- Holds one end of a steel cover strip in front of a linear axis, between two upright posts. One sits at each end; 400 a year.
- Datum: the post's inner face, and the axis's screw line.
- Post: two M3 threads, 10 above and 10 below the screw line and 30 in front of it.
- Strip: 76 high and 3 thick, its rear face 35 in front of the screw line. Its two 4 mm holes are 21 above and below that line, 5 from the post.
- The carriage passes behind the strip at the same depth as this part. It meets a rubber buffer 14 from the post and may squash it by about 3.
- Load: the strip's half weight, 6 N, and a hand leaning on it.
- The strip's screws are undone from the front for service.

The carriage decides the size. It can come within 11 mm of the post, so the cleat may not stand out further. A 10 mm square bar leaves 4 mm of squash for the buffer and is a stock size.

I saw the 6061 bar to 56 mm, drill and tap it on the mill and anodise it. A bent steel tab would be cheaper, but it has no depth for threads, and the strip's screws must go in from the front with nothing held behind.

Two counterbored holes 20 mm apart take M3 screws into the post. Their heads sink 5 mm, so the carriage can't strike them. Two M3 threads, 42 mm apart, run through the bar at right angles to these, 5 mm from the post. The two pairs are far enough apart along the bar not to meet.

CAD program (build123d, mm):

```python
"""Strip cleat. x runs out from the post's inner face, y up from the height of the screw line, and z to the front from the bar's middle, which lies 30 in front of that line."""

import itertools
from build123d import *

UP = (0, 0, 1)
RIGHT = (1, 0, 0)
BACK = (0, 1, 0)
CUT = Mode.SUBTRACT
HANGING = (Align.CENTER, Align.CENTER, Align.MAX)


def pm(half, middle=0):
    """Two places, half to each side of a middle."""
    return (middle - half, middle + half)


def grid(*axes):
    """All points that the given x, y and z values make."""
    return list(itertools.product(*[a if isinstance(a, (tuple, list)) else (a,) for a in axes]))


CLEAR = {3: 3.4, 4: 4.5, 5: 5.5, 6: 6.6, 8: 9, 10: 11, 16: 18}
COUNTERBORE = {3: 6.5, 4: 8, 5: 10, 6: 11, 8: 15, 10: 18}
CLEAT, CLEAT_SCREW_Y, STRIP_SCREW_Y = (10, 56, 10), 10, 21


def facing(point, way):
    """The place at a point whose z looks along way."""
    return Plane(point, x_dir=(0, 1, 0) if way[0] else (1, 0, 0), z_dir=way).location


def across(axis, at):
    """The sketch plane square to an axis: y, z across X; x, z across Y; x, y across Z."""
    return {"X": Plane.YZ.offset(at), "Y": Plane.XZ.offset(-at), "Z": Plane.XY.offset(at)}[axis]


def pull(sketch, axis, span, mode=Mode.ADD):
    """Extrudes a sketch along an axis, from span[0] to span[1]."""
    extrude(across(axis, min(span)) * sketch, amount=abs(span[1] - span[0]), dir={"X": RIGHT, "Y": BACK, "Z": UP}[axis], mode=mode)


def outline(corners):
    """A sketch through corners (u, v) or (u, v, radius)."""
    with BuildSketch() as sketch:
        Polygon(*[c[:2] for c in corners], align=None)
        for u, v, radius in [c for c in corners if len(c) > 2 and c[2]]:
            fillet(sketch.vertices().sort_by_distance((u, v, 0))[0], radius)
    return sketch.sketch


def block(x, y, z, r=0, axis="Z", mode=Mode.ADD):
    """A block between pairs of limits, its edges along the axis rounded by r."""
    u, v, span = {"X": (y, z, x), "Y": (x, z, y), "Z": (x, y, z)}[axis]
    pull(outline([(u[0], v[0], r), (u[1], v[0], r), (u[1], v[1], r), (u[0], v[1], r)]), axis, span, mode)


def drilled(points, way, d, depth):
    """Holes from the points, in a face that looks along way."""
    with Locations(*[facing(p, way) for p in points]):
        Cylinder(d / 2, depth, align=HANGING, mode=CUT)


def counterbored(points, way, m, sink, depth):
    drilled(points, way, CLEAR[m], depth)
    drilled(points, way, COUNTERBORE[m], sink)


with BuildPart() as cleat:
    block((0, CLEAT[0]), pm(CLEAT[1] / 2), pm(CLEAT[2] / 2))
    counterbored(grid(CLEAT[0], pm(CLEAT_SCREW_Y), 0), RIGHT, 3, 5, CLEAT[0])
    drilled(grid(CLEAT[0] / 2, pm(STRIP_SCREW_Y), CLEAT[2] / 2), UP, 3, CLEAT[2])  # M3

result = cleat.part
```
